When a pilot unplugs the battery of our small drone, he pulls on two leads soldered to a circuit board. Something has to take that pull before the solder does. It is a hand's pull, not yet measured, repeated at every flight.

The leads are silicone-covered, 4.2 mm in diameter, and rise side by side past a round aluminium post, 5 mm in diameter. Take the post's axis as datum. The roof plate's edge lies 3.2 mm outboard of it, and the leads must pass upward outside that edge without rubbing. The post has 27.5 mm of free length under the roof, and both its ends are screwed to plates, though the roof can be off when this part is fitted. The leads can be threaded before their plug is soldered on. Crashes shake everything. Quantity is 500 a year.

The holder has to grip three round things without tools or screws, which suits a soft moulding in TPU. It is 6 mm high: a sleeve for the post and two eyes for the leads, joined by a short neck 4 mm wide. It sits on the post directly under the roof plate, which stops it from sliding up when the leads are pulled.

All three bores narrow to a waist at mid-height. The post's waist is 4.6 mm and the leads' are 3.8 mm, so each grips by 0.4 mm. The mouths open to 5 mm, which eases threading. Because the bores widen both ways, the mould parts at the waists and needs no slides.

The eyes' centres lie 9.3 mm outboard of the post, which keeps the leads about 4 mm clear of the roof's edge. They are 8 mm apart, so at least 3 mm of material separates them. How hard a pull the grip holds must be tested.

CAD program (FreeCAD, mm):

```python
"""Lead holder. Pushed over the post, it grips both battery leads to keep a pull on the plug from their solder.

The origin is the drone's centre in plan, level with the holder's underside. The post's axis is at x = -14.2, y = 29.5; outboard is -x, and z points up to the roof.
"""

import FreeCAD as App
import Part
from FreeCAD import Vector

POST_D = 5
MID_POST = (14.2, 29.5)
SLEEVE_D, SLEEVE_BITE = 8.3, 0.4  # the sleeve's waist is this much smaller than the post, on the diameter
EYE_AT, EYE_PITCH, EYE_WALL, EYE_H = (-23.5, MID_POST[1]), 8, 1.8, 6
EYE_BITE, EYE_FLARE = 0.4, 0.6  # each lead is gripped in the waist of an eye with flared mouths
BATTERY_WIRE = 4.2


def four(x, y):
    return [(x, y), (-x, y), (-x, -y), (x, -y)]


MID_POSTS = four(*MID_POST)


def waisted(waist, mouth, height):
    """A bore that narrows to its middle, where it grips."""
    lower = Part.makeCone(mouth / 2, waist / 2, height / 2)
    upper = Part.makeCone(waist / 2, mouth / 2, height / 2, Vector(0, 0, height / 2))
    return lower.fuse(upper).removeSplitter()


def slot(x, y0, y1, r):
    """The outline of a slot along y, with its end centres at y0 and y1."""
    a, b = Vector(x + r, y0, 0), Vector(x + r, y1, 0)
    c, d = Vector(x - r, y1, 0), Vector(x - r, y0, 0)
    return Part.Wire([
        Part.LineSegment(a, b).toShape(),
        Part.Arc(b, Vector(x, y1 + r, 0), c).toShape(),
        Part.LineSegment(c, d).toShape(),
        Part.Arc(d, Vector(x, y0 - r, 0), a).toShape(),
    ])


EYES = [(EYE_AT[0], EYE_AT[1] + side * EYE_PITCH / 2) for side in (-1, 1)]

post, waist = MID_POSTS[1], BATTERY_WIRE - EYE_BITE
sleeve = Part.makeCylinder(SLEEVE_D / 2, EYE_H, Vector(*post, 0))
arm = Part.makeBox(8, 4, EYE_H, Vector(post[0] - 8, post[1] - 2, 0))
outline = slot(EYE_AT[0], EYES[0][1], EYES[1][1], BATTERY_WIRE / 2 + EYE_WALL)
eyes = Part.Face(outline).extrude(Vector(0, 0, EYE_H))
holder = eyes.multiFuse([arm, sleeve]).removeSplitter()

holder = holder.cut(waisted(POST_D - SLEEVE_BITE, POST_D, EYE_H).translated(Vector(*post, 0)))
for eye in EYES:
    holder = holder.cut(waisted(waist, waist + 2 * EYE_FLARE, EYE_H).translated(Vector(*eye, 0)))

result = holder
Part.show(result)
```
